Two side walls carry a toy cart with a battery box, 67 x 35 x 18.5 mm, on its floor. Take the wall's lower edge at mid-length as datum. The 4 mm floor lies on that level, with 8 mm tabs at x = ±21.5. The back wall, at x = -37.75, has an 8 mm high tab centred at z = 8.5 and carries the handle. The front wall, at x = +37.75, is 22.5 mm high, crosses this one and is dropped on from above. A 24 mm wheel turns outside, its axis at x = 22.5, z = -5.5, on a pin with a split clip, 6 x 4 mm, and brings up to 3 N when a child leans on the toy. All neighbours are 4 mm MDF, pressed together by children without glue. The laser shop makes 6,000 walls a year.

With every neighbour a 4 mm board, this one is too: MDF, with all joints cut by laser in the same pass.

It is 22.5 mm high, which is the floor plus the battery box, so the box ends level with the rim. At 86.5 mm long it runs 3.5 mm past the front and back walls and leaves board round their slots.

The wheel's axis lies below the wall, so a round ear of 17 mm hangs down there. It leaves 5.5 mm beside the clip's slot and stays 3.5 mm off the table. The slot is plain, because the clip springs by itself. The ear also closes the front floor slot from below; the rear one is open.

Ribs grip the floor's tabs on two flanks. The back wall's tab gets ribs on all four sides, as the handle's pull tries to rock it. The front wall drops into a ribbed notch of half the height, with a chamfered mouth.

CAD program (CadQuery, mm):

```python
"""Cart side, lying flat: Y is the height that the brief calls z, and the middle of the board is at Z = 0."""

import cadquery as cq

T = 4  # slots follow the thickness of each batch of board
GRIP = 0.35  # two crush ribs narrow a slot by this; 0.15 is left when slot and tab are each 0.1 off
FACE_GRIP = 0.2  # ribs that bear on a face which the laser has not cut; 0.1 is left at worst
RIB_R, LIGHT_RIB_R, RIB_INSET = 2, 1, 1.5  # the light ribs are those on a board's faces
EASE, LEAD_IN = 0.1, 0.5  # clearance beside the ribs, and the chamfer at the mouth of the front wall's notch
CLIP_W = 6
TAB = 8
CORNER = 3
BED_L = 71.5
CART_L = 86.5
CART_H = 22.5
FLOOR_TAB_X, BACK_TAB_AT = 21.5, 8.5
AXLE_X = 22.5
AXLE_DROP = 5.5
EAR_D = 17
WALL_X = (BED_L + T) / 2


def ribbed(width, length, grip=GRIP, rib_r=RIB_R, ease=EASE):
    """A slot for a tab of this width along X, with a crush rib on each flank."""
    ribs = (
        cq.Workplane("XY")
        .rarray(width - grip + 2 * rib_r, 1, 2, 1)
        .circle(rib_r)
        .extrude(T / 2, both=True)
    )
    return cq.Workplane("XY").rect(width + ease, length).extrude(T / 2, both=True).cut(ribs)


def mortise(width, grip=GRIP):
    """A closed slot for a tenon of this width along X: a rib on each of its edges, and two on each face so that it cannot rock."""
    face_ribs = (
        cq.Workplane("XY")
        .rarray(width - 2 * RIB_INSET, T - FACE_GRIP + 2 * LIGHT_RIB_R, 2, 2)
        .circle(LIGHT_RIB_R)
        .extrude(T / 2, both=True)
    )
    return ribbed(width, T + EASE, grip).cut(face_ribs)


def halving(depth):
    """A ribbed slot for a board that crosses, from its chamfered mouth at Y = 0 upward."""
    mouth = cq.Workplane("XY").polygon(4, T + 2 * LEAD_IN).extrude(T / 2, both=True)
    return ribbed(T, depth, FACE_GRIP, LIGHT_RIB_R).translate((0, depth / 2, 0)).union(mouth)


# ear for the wheel pin
ear = (
    cq.Workplane("XY")
    .moveTo(AXLE_X - EAR_D / 2, 0)
    .lineTo(AXLE_X - EAR_D / 2, -AXLE_DROP)
    .threePointArc((AXLE_X, -AXLE_DROP - EAR_D / 2), (AXLE_X + EAR_D / 2, -AXLE_DROP))
    .lineTo(AXLE_X + EAR_D / 2, 0)
    .close()
    .extrude(T / 2, both=True)
)
clip = cq.Workplane("XY").center(AXLE_X, -AXLE_DROP).rect(CLIP_W, T + EASE).extrude(T / 2, both=True)

side = (
    cq.Workplane("XY")
    .center(0, CART_H / 2)
    .rect(CART_L, CART_H)
    .extrude(T / 2, both=True)
    .edges("|Z and >Y")
    .fillet(CORNER)
    .union(ear)
    .cut(clip)
)
for x in (-FLOOR_TAB_X, FLOOR_TAB_X):  # the front one lies behind the wheel
    side = side.cut(ribbed(TAB, T + EASE).translate((x, T / 2, 0)))
side = side.cut(mortise(TAB).rotate((0, 0, 0), (0, 0, 1), 90).translate((-WALL_X, BACK_TAB_AT, 0)))
# for the front
side = side.cut(halving(CART_H / 2).rotate((0, 0, 0), (0, 0, 1), 180).translate((WALL_X, CART_H, 0)))

result = side
```
